- This block bolts an electric actuator to its machine and guides the two rods of its tool plate.
- Datum: front face z = 0, centre line x = 0, machine face y = 0.
- Rods: 10 mm, at x ±32.5, y 25. Each runs in two bushes, 13 mm outside and 16 mm long. With the plate fully out the rods end at z 84.
- Load: 3 kg on the plate, 218.5 mm ahead of the front face.
- Actuator body: 34 mm wide, standing on flat feet at y 7. M4 low-head screws enter it from below at x ±11.5, z 15 and 67; 3 mm pins at (11.5, 27) and (-11.5, 55).
- Machine: four screws at x ±22, z 6 and 76, either M5 from below or M4 from above; 3 mm pins at x 0, z 6 and 76.
- 3,000 a year, indoors.

The bushes should stand as far apart as the rods allow. They end at z 84, so I make the block 82 mm long, with bush centres 66 mm apart. The front pair then carries 29.4 x (226.5 + 66) / 66 = 130 N, or 65 N a bush.

The section is constant, so it is extruded in 6063: a 36 mm channel for the body, an 18 mm barrel round each bore, which leaves 2.5 mm round the bush (1.85 mm beside the mounting holes), and a 5 mm void under each barrel to save metal. Both bores are bored to pitch and reamed through in one set-up.

Base and channel floor are milled from 0.3 mm of stock, since screws closing a gap there would spread the guides. The floor is 7 mm thick; 4 mm counterbores sink the 2.8 mm screw heads 1.2 mm below the machine face. Each mounting hole is 4.3 mm right through, which passes an M4 and is also the core for 10 mm of M5 thread. One locating pin gets a hole, the other a slot.

The part in OpenSCAD (millimetres):

```openscad
// Guide block. Its front face is at z = 0, as in the brief, but y = 0 is the rods' axis, 25 above the machine face.

$fn = 96;
eps = 0.01;

AXIS_HEIGHT = 25;
GUIDE_PITCH = 65;
DOWEL_FIT = 0.02;
EDGE = 0.3;
CLEARANCE = 4.5;  // M4, ISO 273 medium
POINT = 0.3;  // height of a drill's point, in diameters

// The four corners of a hole pattern.
function grid(across, along, middle = 0) =
    [for (c = [[-1, -1], [1, -1], [1, 1], [-1, 1]]) [c[0] * across / 2, middle + c[1] * along / 2]];

BODY_FOOT = 18;
PROFILE_R = 0.5;
FOOT_PITCH = 23;
FOOT_SCREWS = grid(FOOT_PITCH, 52, 41);
FOOT_DOWELS = [[FOOT_PITCH / 2, 27], [-FOOT_PITCH / 2, 55]];
DOWEL_D = 3;
BLOCK_L = 82;
BLOCK_BASE = 69;
BLOCK_H = 32;
CHANNEL_W = 36;
GUIDE_BARREL_D = 18;
VOID_AT = 28.5;
VOID_W = 5;
VOID_FLOOR = 3.5;
BARREL_BLEND = 2.5;
GUIDES = [[-GUIDE_PITCH / 2, 0], [GUIDE_PITCH / 2, 0]];
MOUNT_PITCH = 44;
MOUNT_HOLES = grid(MOUNT_PITCH, 70, BLOCK_L / 2);
MOUNT_TAP = [5, 10];
MOUNT_HOLE_D = 4.3;  // passes an M4 screw from above (ISO 273 fine), and is the core of the M5 6H thread from below
// hole and slot for the user's 3 mm dowels
LOCATOR_D = 3;
LOCATOR_SLOT = 4;
LOCATOR_DEPTH = 3;
BLOCK_LOCATORS = [[0, MOUNT_HOLES[0][1]], [0, MOUNT_HOLES[2][1]]];
FOOT_COUNTERBORE = [8, 4];  // the low heads of DIN 7984 stay 1.2 under the mounting face
GUIDE_BUSH_D = 13;

// Rounds the outer corners of a profile.
module rounded(r) {
    offset(r = r) offset(delta = -r) children();
}

// A through bore with a lead-in at each end.
module bore(d, length, c) {
    r = d / 2;
    rotate_extrude()
        polygon([
            [0, -eps], [r + c + eps, -eps], [r, c],
            [r, length - c], [r + c + eps, length + eps], [0, length + eps]
        ]);
}

module reamed_hole(d, depth) {
    pilot = d - 0.2;
    rotate_extrude()
        polygon([
            [0, -depth - 0.5 - POINT * pilot], [pilot / 2, -depth - 0.5],
            [pilot / 2, -depth], [d / 2, -depth], [d / 2, eps], [0, eps]
        ]);
}

module through_hole(d) {
    translate([0, 0, -BLOCK_H - eps]) cylinder(d = d, h = BLOCK_H + 2 * eps);
}

module counterbored_hole(d, head_d, head_depth) {
    through_hole(d);
    translate([0, 0, -head_depth]) cylinder(d = head_d, h = head_depth + eps);
}

module slot(length, d, depth) {
    hull()
        for (side = [-1, 1])
            translate([0, side * (length - d) / 2, -depth]) cylinder(d = d, h = depth + eps);
}

module facing_down(points) {
    for (p = points)
        translate([p[0], -AXIS_HEIGHT, p[1]]) rotate([90, 0, 0]) children();
}

module voids() {
    rounded(PROFILE_R)
        difference() {
            for (side = [-1, 1])
                translate([side * VOID_AT - VOID_W / 2, VOID_FLOOR - AXIS_HEIGHT])
                    square([VOID_W, AXIS_HEIGHT - VOID_FLOOR]);
            for (p = GUIDES) translate(p) circle(d = GUIDE_BARREL_D);
        }
}

// Fills the corner between the right side of the block and its barrel.
module barrel_blend() {
    x = BLOCK_BASE / 2 + BARREL_BLEND;
    y = -sqrt(pow(GUIDE_BARREL_D / 2 + BARREL_BLEND, 2) - pow(x - GUIDE_PITCH / 2, 2));
    difference() {
        polygon([GUIDES[1], [BLOCK_BASE / 2, y], [x, y]]);
        translate([x, y]) circle(BARREL_BLEND);
    }
}

module block_section() {
    difference() {
        rounded(PROFILE_R)
            difference() {
                union() {
                    translate([-BLOCK_BASE / 2, -AXIS_HEIGHT]) square([BLOCK_BASE, BLOCK_H]);
                    for (p = GUIDES) translate(p) circle(d = GUIDE_BARREL_D);
                    barrel_blend();
                    mirror([1, 0]) barrel_blend();
                }
                rounded(PROFILE_R)
                    translate([-CHANNEL_W / 2, -BODY_FOOT]) square([CHANNEL_W, BLOCK_H]);
            }
        voids();
    }
}

difference() {
    linear_extrude(BLOCK_L) block_section();
    for (p = GUIDES) translate(p) bore(GUIDE_BUSH_D, BLOCK_L, EDGE);
    facing_down(MOUNT_HOLES) counterbored_hole(MOUNT_HOLE_D, MOUNT_TAP[0], MOUNT_TAP[1]);
    facing_down(FOOT_SCREWS) counterbored_hole(CLEARANCE, FOOT_COUNTERBORE[0], FOOT_COUNTERBORE[1]);
    facing_down(FOOT_DOWELS) through_hole(DOWEL_D - DOWEL_FIT);
    facing_down([BLOCK_LOCATORS[0]]) reamed_hole(LOCATOR_D, LOCATOR_DEPTH);
    facing_down([BLOCK_LOCATORS[1]]) slot(LOCATOR_SLOT, LOCATOR_D, LOCATOR_DEPTH);
}
```
